There's a small patch pocket for earplugs on the chest of a warehouse work vest, and it's open at the top. Dust and drips get in. Design what covers the opening; the wearer must get past it with one gloved hand.

The pocket is 50 mm wide and 70 mm high, a single layer 1 mm thick, sewn flat to the vest. Take the middle of its top edge as datum. A strap loop sewn to the vest ends 22 mm above that edge, so keep below it. A load strap is sewn down one side, 6 mm from the pocket; its loose tail hangs over it and must slide freely. The earplugs weigh nothing to speak of.

Dust and drips come from above, so a flap that is sewn on above the opening and hangs over it is enough. Earplugs don't need a fastener, and a gloved hand is quicker without one. I cut it from PU-coated Oxford 600D, which sheds water and has enough body to fall back by itself.

It is 50 mm wide, the same as the pocket, so it keeps the 6 mm gap to the load strap. Flat, it is 42 mm long. It starts 14 mm above the opening, which leaves 8 mm to the strap loop. The first 7 mm are sewn down; the next 7 rise over the pocket's 1 mm edge; the last 28 hang over the pocket and cover two fifths of its height.

The two free corners have a 10 mm radius, so they don't dog-ear or catch. The laser cuts the outline and seals it, and no hem thickens the edge.

The part in build123d (millimetres):

```python
"""Pocket flap.

The origin is the middle of its sewn upper edge, at half the cloth's thickness, 14 above the pocket's top edge; +y runs down the chest, +z away from it.
"""

import copy
import math
from typing import NamedTuple
from build123d import *

CLOTH = 1
FOLD = 2.25  # tightest fold of webbing, at its middle
VEST_AT = (0, -158, 1068)
BACK = (80, (16, 150), 45, (-22, 330), 38, (-38, 90))
WING_ROOT, WING_SPLAY = (102, 471), 18  # in the flat: where the strap's line enters the shoulder, and its lean outward
SHOULDER_REAR, SHOULDER_TOP, SHOULDER_FRONT = (-50, 60), 58, (-85, 100)
FOOT = 7
POCKET, POCKET_AT, POCKET_CORNER, FLAP = (50, 70), (-50, 123), 10, 28  # on the left front
EYE_SLOPE = 30


class Bend(NamedTuple):
    """One rolled bend in the flat: a point of the line where it starts, the way across it, angle (+ folds up) and radius."""
    start: Vector
    across: Vector
    angle: float
    radius: float

    @property
    def width(self):
        return math.radians(abs(self.angle)) * self.radius

    def depth(self, point):
        return (Vector(point) - self.start).dot(self.across)

    def line(self, depth):
        return Plane(self.start + self.across * depth, z_dir=self.across)

    def move(self, depth):
        """What the bend does to all that lies so deep into it."""
        axis = Plane(self.start + Vector(0, 0, math.copysign(self.radius, self.angle)), self.across, (0, 0, 1)).location
        return axis * Rot(0, -self.angle * depth / self.width, 0) * Pos(-depth, 0, 0) * axis.inverse()


class Lay:
    """The middle surface of a cut as it is worn: flat runs and rolled bends, drawn by a pen that sets out along +y."""

    def __init__(self, at=Location()):
        self.at, self.steps, self.bends, self.first, self.pen, self.way = at, [], [], 0, Vector(), Vector(0, 1)

    def go(self, *steps):
        """A number runs straight on; (angle, radius) bends; (angle, radius, skew) bends about a slanted line."""
        self.steps = [*self.steps, *steps]
        for step in steps:
            if isinstance(step, tuple):
                skew = step[2] if len(step) > 2 else 0
                self.bends.append(Bend(self.pen, self.way.rotate(Axis.Z, skew), *step[:2]))
                step = self.bends[-1].width / math.cos(math.radians(skew))
            self.pen = self.pen + self.way * step
        return self

    def jump(self, point, heading):
        self.pen, self.way = Vector(point), Vector(0, 1).rotate(Axis.Z, heading)
        return self

    def until(self, point, normal=None, short=0):
        """Straight on, until abreast of the point, or until the plane through it is met."""
        here = Plane(self.frame())
        normal = Vector(normal or here.y_dir)
        return self.go((Vector(point) - here.origin).dot(normal) / here.y_dir.dot(normal) - short)

    def onto(self, frame, radius):
        """Straight on, then one bend that lands on the xy plane of that frame."""
        here, there = Plane(self.frame()), Plane(frame)
        lean = Vector(there.z_dir.dot(here.x_dir), there.z_dir.dot(here.y_dir))
        angle = -math.copysign(here.z_dir.get_angle(there.z_dir), lean.Y)
        skew = math.atan(-lean.X / lean.Y)
        self.until(there.origin, there.z_dir, radius * math.tan(math.radians(abs(angle)) / 2) / math.cos(skew))
        return self.go((angle, radius, math.degrees(skew)))

    def led_by(self, *steps):
        """These steps come before the start, counted outward from it."""
        lead = Lay().go(*steps[::-1])
        bends = [b._replace(start=b.start - lead.pen) for b in lead.bends]
        for bend in bends[::-1]:
            self.at = self.at * bend.move(bend.width).inverse()
        self.bends, self.first = bends + self.bends, -lead.pen.Y
        return self

    def fold(self, point):
        """Where the bends take a point of the flat, in the piece's own coordinates."""
        moved = Location()
        for bend in self.bends:
            if (depth := bend.depth(point)) <= 0:
                break
            moved = moved * bend.move(min(depth, bend.width))
        return moved * Pos(Vector(point))

    def frame(self, point=None, way=None):
        """On the wearer, at the pen or at a point of the flat: y along the way, z out of the cloth."""
        way = way or self.way
        return self.at * self.fold(self.pen if point is None else point) * Rot(0, 0, math.degrees(math.atan2(-way.X, way.Y)))

    def carry(self, point, height):
        """The same spot in the flat of a layer that lies so much further out."""
        return sum((b.across * (-math.radians(b.angle) * height * min(max(b.depth(point) / b.width, 0), 1)) for b in self.bends), Vector(point))

    def layer(self, height):
        other = copy.copy(self)
        other.at, other.pen = self.at * Pos(0, 0, height), self.carry(self.pen, height)
        other.bends = [b._replace(start=self.carry(b.start, height), radius=b.radius - math.copysign(1, b.angle) * height) for b in self.bends]
        return other

    def mirrored(self):
        other = copy.copy(self)
        flip = lambda v: Vector(-v.X, v.Y)
        other.at, other.bends = left(self.at), [b._replace(start=flip(b.start), across=flip(b.across)) for b in self.bends]
        return other


def left(place):
    """The same place on the wearer's left, for a piece that is mirrored or is symmetric about its own yz plane."""
    p = Plane(place)
    return Plane((-p.origin.X, p.origin.Y, p.origin.Z), (p.x_dir.X, -p.x_dir.Y, -p.x_dir.Z), (-p.z_dir.X, p.z_dir.Y, p.z_dir.Z)).location


def divide(faces, plane):
    """The faces behind a line of the flat, and those beyond it."""
    parts = [[], []]
    for face in faces:
        box = plane.to_local_coords(face).bounding_box()
        if box.max.Z < 1e-4 or box.min.Z > -1e-4:
            parts[box.max.Z >= 1e-4].append(face)
        else:
            for k, keep in enumerate((Keep.BOTTOM, Keep.TOP)):
                parts[k] += Compound(cut if isinstance(cut := face.split(plane, keep), list) else [cut]).faces()
    return parts


def rolled(face, bend, middle, height):
    """A face of the flat, wrapped round the axis of its bend, at that height over the middle surface."""
    flat = Plane(bend.start + bend.across * middle, bend.across, (0, 0, 1))
    up = math.copysign(1, bend.angle)
    local, r = flat.to_local_coords(face), bend.radius - up * height

    def shadow(edge):
        span = edge @ 1 - edge @ 0
        count = 1 if edge.geom_type == GeomType.LINE and min(abs(span.X), abs(span.Y)) < 1e-5 else 16
        points = [(r * math.sin(p.X / bend.radius), p.Y, height - up) for p in (edge @ (k / count) for k in range(count + 1))]
        return Edge.make_line(*points) if count == 1 else Edge.make_spline(points)

    seen = Face(Wire([shadow(e) for e in local.outer_wire().edges()]), [Wire([shadow(e) for e in w.edges()]) for w in local.inner_wires()])
    box = local.bounding_box()
    arc = Edge.make_three_point_arc((-r, box.min.Y - 1, height + up * r), (0, box.min.Y - 1, height), (r, box.min.Y - 1, height + up * r))
    drum = Face.extrude(arc, (0, box.size.Y + 2, 0))
    return bend.move(middle) * flat.location * (drum & Solid.extrude(seen, (0, 0, up * r))).face()


def draped(pattern, lay, thickness):
    """The solid of a flat pattern, rolled over the bends of its lay."""
    rest, moved, faces, under = list(pattern.faces()), Location(), [], -thickness / 2
    for bend in lay.bends:
        flat, rest = divide(rest, bend.line(0))
        faces += [moved * Pos(0, 0, under) * f for f in flat]
        parts = math.ceil(abs(bend.angle) / 100)
        for k in range(parts):
            zone, rest = divide(rest, bend.line(bend.width * (k + 1) / parts))
            faces += [moved * rolled(f, bend, bend.width * (k + 0.5) / parts, under) for f in zone]
        moved = moved * bend.move(bend.width)
    skin = Shell(faces + [moved * Pos(0, 0, under) * f for f in rest])
    corner = Plane(lay.fold(pattern.vertices()[0].center()))
    point = corner.origin + corner.z_dir * under
    facing = skin.faces().sort_by(lambda f: f.distance_to(point))[0].normal_at(point).dot(corner.z_dir)
    return Solid.thicken(skin, math.copysign(thickness, facing))


def cut_from(part, pattern, lay, thickness, twin=False):
    """The piece keeps its flat pattern and its bends for the cutting room, and its place on the wearer."""
    part.pattern, part.lay, part.thickness, part.twin, part.at = pattern, lay, thickness, twin, lay.at
    return part


def panel(pattern, lay, thickness, twin=False):
    """A piece of any outline. twin: the pattern is the right half of a symmetric piece."""
    with BuildPart() as piece:
        add(draped(pattern, lay, thickness))
        if twin:
            mirror(about=Plane.YZ)
    return cut_from(piece.part, pattern, lay, thickness, twin)


def outline(corners):
    """A closed pattern through corners (x, y) or (x, y, radius)."""
    with BuildSketch() as pattern:
        Polygon(*[c[:2] for c in corners], align=None)
        for x, y, radius in (c for c in corners if len(c) > 2):
            fillet(pattern.vertices().sort_by_distance((x, y, 0))[0], radius)
    return pattern.sketch.face() if pattern.sketch.face().normal_at().Z > 0 else -pattern.sketch.face()


def both_sides(corners):
    return [*corners, *[(-x, *rest) for x, *rest in corners[::-1]]]


VEST = Lay(Plane(VEST_AT, (1, 0, 0), (0, -1, 0)).location).go(*BACK).jump(WING_ROOT, -WING_SPLAY).go(SHOULDER_REAR, SHOULDER_TOP, SHOULDER_FRONT)
TOP_FROM = VEST.bends[-2].width  # stations along a wing
TOP_TO = TOP_FROM + SHOULDER_TOP
CHEST = TOP_TO + VEST.bends[-1].width


def wing(out, along):
    return Vector(WING_ROOT) + Vector(out, along).rotate(Axis.Z, -WING_SPLAY)


def on_wing(out, along, height=0):
    return VEST.frame(wing(out, along)) * Pos(0, 0, height)


w, top = POCKET[0] / 2, CHEST + POCKET_AT[1] - POCKET[1] / 2
lay = Lay(left(on_wing(POCKET_AT[0], top - 2 * FOOT, CLOTH / 2))).go(FOOT, (EYE_SLOPE / 2, FOLD))
lay.onto(left(on_wing(POCKET_AT[0], top, 1.5 * CLOTH)), FOLD)

result = panel(outline(both_sides([(w, 0), (w, 2 * FOOT + FLAP, POCKET_CORNER)])), lay, CLOTH)
```
